The front cover of a driverless truck has a hatch with slots, through which a charging station reaches the truck's contacts. We need something behind the cover that joins the two for good and hides the seam.

Measured from the hatch's centre: the hatch is flat, of 3 mm ABS and 115 mm high, 262 mm wide at its foot and 280 mm at its top, with 18 mm corners. The cover is 3 mm ABS, and its opening is 1 mm larger all round. Both outer faces must be flush. The contact block, 124 × 60 mm and 164 mm wide across its fixing ears, stands on the same centre and must stay free. There is 10 mm of room behind the cover, but only 5 mm on the left, seen from the front, where the charging cable passes.

Expect a hand's push of 200 N, indoors. One per truck, 300 a year.

A flat ring does the job: it is glued to the back of the cover, and the hatch is then glued into it from the front. As hatch and cover are equally thick, a flat ring also sets their faces flush.

I make it of 3 mm ABS, like the cover, so that one solvent or adhesive suits both joints and heat moves them alike. It is laser cut, which needs no tool for a shape with sloping sides.

The ring is 29 mm wide, give or take 2 mm along the sloping sides. Its outline stands 15 mm outside the hatch and its window 14 mm inside, so after the 1 mm seam each side has a 14 mm lap, which the slopes vary by 1 mm. That is roughly 10,000 mm² of glue on the hatch and 11,000 mm² on the cover. A 200 N push presses the hatch onto the ring and pulls at the glue on the cover, with only 0.02 MPa on average. If a hand near the edge loads just 80 mm of that lap, the average is 0.18 MPa. But the hatch presses on the ring 15 mm inside the middle of that lap, and so peels it: 200 × 15 / (80 × 14² / 6) adds 1.15 MPa, which makes 1.3 MPa at the seam. A sound joint in ABS bears several times that.

The window is 87 mm high and at least 234 mm wide, so the contact block stands clear by 13 mm or more.

The model, in CadQuery:

```python
"""Hatch frame. Laps the seam between hatch and cover from inside. The origin is on the ring's back, behind the hatch's centre; y is up, and z points out of the truck"""

import cadquery as cq

SHELL_T = 3
HATCH_H = 115
HATCH_TOP = 140
HATCH_FOOT = 131
HATCH_R = 18


def mirrored(*corners):
    """A whole outline from its right half."""
    return [*corners, *[(-x, y) for x, y in corners[::-1] if x]]


def hatch_plate(grow=0):
    corners = mirrored((HATCH_FOOT + grow, -HATCH_H / 2 - grow), (HATCH_TOP + grow, HATCH_H / 2 + grow))
    return cq.Workplane("XY").polyline(corners).close().extrude(SHELL_T).edges("|Z").fillet(HATCH_R + grow)


frame = hatch_plate(15).cut(hatch_plate(-14))

result = frame
```
